- End wall of a kart's sealed electrics tray, where six cables enter.
- Tray: folded from 1.5 mm aluminium 5052. Inside it is 101 mm wide and 40 mm high, with 1.5 mm radius in the lower corners. At the top its sides bend outward into flanges for the lid, level with the wall's top edge, with a 3 mm outside radius. The wall must close this end watertight.
- Datum: middle of the tray's floor, inside.
- Two M20 cable glands, centred at x = ±19 and 15.5 mm up. Thread 8 mm long; sealing washer 1 mm when squeezed; nut 3 mm thick, 24 mm across flats.
- A foam lid seal lies across the wall's top edge.
- Load: tightening the glands. Rain and spray outside.
- Yearly need: 50.

Each gland's 8 mm thread has to pass its washer, the wall and the nut: 8 − 1 − 3 leaves 4 mm for the wall. I use all of it. A thick wall stays flatter under the sealing washers after welding, and its top edge gives the lid's foam a 4 mm land.

The material is 5052, the same as the tray, because the wall is welded in all round and then anodised with it. It is laser-cut to the tray's inside, 101 x 40 mm, with 1.5 mm radii at the two lower corners so that it seats in the folds. Its top corners are square, though, and the tray bends away from them: as drawn, a notch 3 mm wide and 3 mm deep stays open on each side under the lid's foam, and water can get in there. Both notches must be filled with weld over the wall's full 4 mm and filed flush with the flanges before anodising.

The two holes are 20.3 mm, a loose fit for M20. At 38 mm apart, the nuts leave at least 10 mm between their corners. They clear the floor by 1.6 mm, so they can be turned inside the tray.

The part in build123d (millimetres):

```python
"""Front gland plate. x runs across the tray and y up; the tray's floor is at y = 123.5, not at the origin."""

from build123d import *

Z = Vector(0, 0, 1)
SIDES = (1, -1)
PROFILE = 40
HALF = PROFILE / 2
STRUT = 105  # clear width between the kart's rails, where the tray hangs
LOW_Z = 142
TRAY_T = 1.5
TRAY_W = STRUT - 1
END_WALL_T = 4
TRAY_FLOOR, TRAY_TOP = LOW_Z - HALF + TRAY_T, LOW_Z + HALF + TRAY_T
GLAND_Z = 139
FRONT_GLAND_X = 19
FRONT_GLANDS = [s * FRONT_GLAND_X for s in SIDES]


def outline(points, plane=Plane.XY):
    """A face through corners (u, v), or (u, v, radius) where they are rounded."""
    if sum(a[0] * b[1] - b[0] * a[1] for a, b in zip(points, [*points[1:], points[0]])) < 0:
        points = points[::-1]
    with BuildSketch() as sketch:
        Polygon(*[p[:2] for p in points], align=None)
        for u, v, r in (p for p in points if len(p) == 3):
            fillet(sketch.vertices().sort_by_distance((u, v, 0))[0], r)
    return plane * sketch.sketch.face()


def boss(at, along, d, length, mode=Mode.ADD):
    with Locations(Plane(Vector(at), z_dir=along)):
        Cylinder(d / 2, length, align=(Align.CENTER, Align.CENTER, Align.MIN), mode=mode)


def bore(at, along, d, depth):
    boss(at, along, d, depth, Mode.SUBTRACT)


glands = FRONT_GLANDS
thread = 20

x = TRAY_W / 2 - TRAY_T
with BuildPart() as part:
    extrude(outline([(-x, TRAY_FLOOR, TRAY_T), (x, TRAY_FLOOR, TRAY_T), (x, TRAY_TOP), (-x, TRAY_TOP)]), END_WALL_T)
    for at in glands:
        bore((at, GLAND_Z, 0), Z, thread + 0.3, END_WALL_T)

result = part.part
```
